A toothed belt drives the spindle of a welding station, on the rear side of an upright plate. Fingers and spatter have to be kept out of it. Please take the spindle's axis and the upright's rear face as datums.

The upright is 20 mm thick. It reaches from 78 mm in front of the axis to 215 behind it, its top is 80 above the axis, and the base plate lies 168 below. From 100 mm behind the axis that plate stands out only 25 mm from the rear face, and beyond it is the deck, 180 below. Two M5 threads in its top edge sit in mid-thickness, 30 in front of the axis and 160 behind.

Pulleys and belt stand out 43.5 mm from the rear face, and the belt reaches 63 from the spindle's axis. A 60 mm hub turns on that axis and must pass through to a slip ring outside. An insulating post begins 48 mm from the rear face. The guard must come off for belt changes with the post removed. 24 a year.

Between the pulleys at 43.5 mm and the post at 48 there is room for one thin sheet and little else. I use 1.5 mm DC01, with its outer face at 47. That leaves 2 mm to the pulley and 1 mm to the post.

The guard is a box folded from one laser-cut blank: a face, two sides and a top. It is as wide as the upright, 293 mm, and its sides stop 1 mm short of the rear face, so they can't hold it off its seat. It runs down to 3 mm above the base plate, or 15 above the deck where the plate is narrower. The belt is more than 100 mm higher up, so I do without a fourth flange.

The top flange is longer, 67 mm, and lies on the upright's top edge. Two 5.5 mm holes there take the only screws, so the guard slides straight off once they are out. The hub passes through a 64 mm hole with 2 mm all round. Round reliefs at the upper corners let the flanges fold cleanly. It is powder coated.

The part in build123d (millimetres):

```python
"""Belt guard. Face down, seen from the upright: it slides over the pulleys, closes them in down to the plate, and is screwed to the upright's top.

The origin is on the outer face, 47 mm out from the upright's rear face, level with the spindle's axis and 68.5 mm behind it.
X points to behind the axis, Y up and Z toward the upright."""

from build123d import *

BACK = (0, 1, 0)
UP = (0, 0, 1)
BOTH = (-1, 1)
CLEAR = {3: 3.4, 4: 4.5, 5: 5.5, 6: 6.6, 8: 9, 10: 11}
SKIN = 1.5
UPRIGHT_XS = (-240, -220)
UPRIGHT_YS = (-78, 215)
UPRIGHT_TOP = 80
GUARD, GUARD_SCREWS = (47, 165, 64), (-30, 160)


def face_at(point, way):
    """A plane at a point whose normal is way."""
    return Plane(origin=point, z_dir=way)


def block(xs, ys, zs, mode=Mode.ADD):
    """A box between two values on each axis."""
    with Locations((min(xs), min(ys), min(zs))):
        Box(abs(xs[1] - xs[0]), abs(ys[1] - ys[0]), abs(zs[1] - zs[0]), align=Align.MIN, mode=mode)


def either(half):
    return -half, half


def holes(points, way, d, depth, lead_in=0):
    """Holes into a face that looks along way."""
    with Locations(*[face_at(p, way) for p in points]):
        Cylinder(d / 2, depth, align=(Align.CENTER, Align.CENTER, Align.MAX), mode=Mode.SUBTRACT)
        if lead_in:
            Cone(d / 2, d / 2 + lead_in, lead_in, align=(Align.CENTER, Align.CENTER, Align.MAX), mode=Mode.SUBTRACT)


def folded(plane, middle_line, t, width):
    """Sheet bent along a line of corners at an inside radius of one thickness, centred on the plane."""
    with BuildSketch(plane) as section:
        with BuildLine():
            FilletPolyline(*middle_line, radius=1.5 * t)
        trace(line_width=t)
    extrude(section.sketch.clean(), width / 2, dir=plane.z_dir, both=True)


def flange(middle, out, length, t, height):
    """A flange that rises from the edge of a sheet on the XY plane."""
    side = Plane(origin=middle, x_dir=out, z_dir=Vector(out).cross(Vector(UP)))
    folded(side, [(-t, t / 2), (1.5 * t, t / 2), (1.5 * t, height)], t, length)


def along(xs, y, z):
    return [(x, y, z) for x in xs]


UPRIGHT_X, UPRIGHT_Y = sum(UPRIGHT_XS) / 2, sum(UPRIGHT_YS) / 2

(deep, low, hub), t = GUARD, SKIN
half, top = (UPRIGHT_YS[1] - UPRIGHT_YS[0]) / 2 - 2 * t, UPRIGHT_TOP - t
with BuildPart() as guard:
    block(either(half), (-low, top), (0, t))
    holes(along(either(half), top, t), UP, 2 * t, t)
    flange((0, top, 0), BACK, 2 * (half - t), t, deep + UPRIGHT_XS[1] - UPRIGHT_XS[0])
    for s in BOTH:
        flange((s * half, (top - t - low) / 2, 0), (s, 0, 0), top - t + low, t, deep - 1)
    holes([(-UPRIGHT_Y, 0, t)], UP, hub, t)
    holes(along([y - UPRIGHT_Y for y in GUARD_SCREWS], UPRIGHT_TOP + t, deep + UPRIGHT_X - UPRIGHT_XS[0]), BACK, CLEAR[5], t)

result = guard.part
```
